A furnace tube ends in a dome inside a round insulating jacket, and the jacket's end is open. Close it.

The jacket is 155 outside, with a bore of 53 at this end, and is built of layers 40 thick. Measured from its end face, the tube's dome reaches 8 further out; the tube is 50 across, and its dome is 36.7 across where it passes that face. It must never touch the closure, since it grows when hot and is pushed in by hand. The hot zone, 30 inside the jacket, runs at up to 1200 °C. The whole sits in a 2.45 GHz microwave cavity, so the closure must not absorb the field or conduct. Behind it are 95 mm of free air. It carries only its own weight. One per furnace.

Heat and microwaves leave little choice: ceramic fibre board, which insulates, stands the temperature and lets the field pass. It is soft enough to mill in one setting, and it can be cemented to the jacket.

I make it a plain disc, 155 across like the jacket, and 40 thick, so it comes from the same board as the layers. A seat 12 deep takes the dome, which reaches in 8; that leaves 4 for growth and for a tube pushed in a little far. The seat is 54 across. The dome itself would need less, but this clears even the tube's full 50 by 2 a side, so the tube can't catch on the edge.

Behind the seat 28 of board remains. That is the thinnest place, and it lies beyond the hot zone.

The model, in FreeCAD:

```python
"""Insulation cap."""

import FreeCAD as App
import Part
from FreeCAD import Vector

TUBE_D = 50
FIBRE_T = 40
HOT_D = 155
END_CAP_BORE, END_CAP_DEPTH = TUBE_D + 4, 12

cap = Part.makeCylinder(HOT_D / 2, FIBRE_T)
bore = Part.makeCylinder(END_CAP_BORE / 2, END_CAP_DEPTH)

result = cap.cut(bore)
Part.show(result)
```
